Twelve separately wound teeth form the stator ring of a servo motor, and this is the repeated sheet of their 40 mm long stacks, needed about 19 million times a year. Measured from the shaft axis, a 32.2 mm rotor turns inside with a 0.4 mm gap, and a housing with a 55 mm seat is shrunk round the ring with 0.08 mm of interference, with a 2 mm key standing 0.8 mm into that seat to set the ring's angle; each end insulator also needs a hold against swivelling. A tooth carries 88 turns of 0.375 mm wire and up to about 0.3 mWb of flux at 250 Hz, the teeth must hold together before the housing goes on, and sheets must leave production already joined into stacks.

Flux sets the widths. A 4.6 mm tooth over 40 mm of stack carries 0.3 mWb at about 1.6 T. The yoke takes half of that to each side: about 1.4 T at the joint, where it is 2.7 mm thick, and about 1.9 T for a short way beside the slot in its back, where 2 mm of steel is left.

Millions of sheets a year call for a progressive die, in 0.5 mm M400-50A with an insulating coat. Two half-sheared pegs, 1.2 mm across and 0.25 mm high, press each sheet into the one before, so stacks need no weld.

The inner arc is 33 mm across and the outer one 55.08 mm. The shoe widens to 7.7 mm to gather flux and hold the coil, leaving about 1.2 mm to the next shoe.

A round tongue of 1.1 mm on one yoke edge and a matching groove on the other hook the ring together. A slot in the back, 2.05 mm wide, takes the housing key and gives the insulators a grip. It lies on the centreline, where the flux divides.

The model, in FreeCAD:

```python
"""Tooth lamination."""

import math
import FreeCAD as App
import Part
from FreeCAD import Vector

FRAME = 60
HALF = FRAME / 2
DOWEL = 2
TEETH = 12
SHEET = 0.5
INTERLOCK, INTERLOCK_HEIGHT = 1.2, 0.25  # half-sheared pegs; the die presses each sheet into the one before
TOOTH_LOCKS = [(0, 18.8), (0, 23.4)]
STATOR_SEAT, STATOR_BORE = 55, 33  # diameters of the housing's seat and of the stator's bore round the rotor
STATOR_OD = STATOR_SEAT + 0.08  # shrink fit: 0.1 of play with the housing at 160 C, still 0.02 tight with both at 120 C
TOOTH_WIDTH, SLOT_IN, SLOT_OUT = 4.6, 17.7, 24
SHOE_WIDTH, SHOE_TIP = 7.4, 17
TONGUE, TONGUE_AT, TONGUE_OUT = 1.1, 26.2, 0.35  # a round dovetail: its centre stands out from the joint
BACK_SLOT, BACK_SLOT_FLOOR = DOWEL + 0.05, 25.2  # takes the insulators' tenons and the stator key


def slope(degrees):
    return math.tan(math.radians(degrees))


def polar(radius, degrees):
    return radius * math.cos(math.radians(degrees)), radius * math.sin(math.radians(degrees))


def dovetail(radius, degrees):
    centre = App.Rotation(Vector(0, 0, 1), degrees).multVec(Vector(TONGUE_AT, -TONGUE_OUT, 0))
    pin = Part.makeCylinder(radius, SHEET)
    # half a turn keeps the seam off the faces that remain
    pin.Placement = App.Placement(centre, App.Rotation(Vector(0, 0, 1), 180))
    return pin


def tooth_blank():
    edge, neck, shoe = 90 - 180 / TEETH, TOOTH_WIDTH / 2, SHOE_WIDTH / 2
    tip = (shoe, math.sqrt((STATOR_BORE / 2) ** 2 - shoe**2))
    side = [tip, (shoe + 0.2, SHOE_TIP), (neck, SLOT_IN), (neck, SLOT_OUT), (SLOT_OUT / slope(edge), SLOT_OUT), polar(STATOR_OD / 2, edge)]
    right = [Vector(x, y, 0) for x, y in side]
    left = [Vector(-x, y, 0) for x, y in reversed(side)]
    outline = Part.Wire(
        [Part.Arc(left[-1], Vector(0, STATOR_BORE / 2, 0), right[0]).toShape()]
        + Part.makePolygon(right).Edges
        + [Part.Arc(right[-1], Vector(0, STATOR_OD / 2, 0), left[0]).toShape()]
        + Part.makePolygon(left).Edges
    )
    blank = Part.Face(outline).extrude(Vector(0, 0, SHEET))
    blank = blank.cut(Part.makeBox(BACK_SLOT, HALF, SHEET, Vector(-BACK_SLOT / 2, BACK_SLOT_FLOOR, 0)))
    corners = [e for e in blank.Edges if e.BoundBox.ZLength > SHEET / 2 and 0.5 < abs(e.CenterOfMass.x) < shoe + 0.5]
    blank = blank.makeFillet(0.3, corners)
    # tongue and groove hook each yoke to the next
    blank = blank.fuse(dovetail(TONGUE / 2, edge)).removeSplitter()
    return blank.cut(dovetail(TONGUE / 2 + 0.01, 180 - edge))


locks = TOOTH_LOCKS
last = False

sheet = tooth_blank()
for x, y in locks:
    sheet = sheet.cut(Part.makeCylinder(INTERLOCK / 2, SHEET if last else INTERLOCK_HEIGHT, Vector(x, y, 0)))
    if not last:
        sheet = sheet.fuse(Part.makeCylinder(INTERLOCK / 2, INTERLOCK_HEIGHT, Vector(x, y, SHEET)))

result = sheet.removeSplitter()
Part.show(result)
```
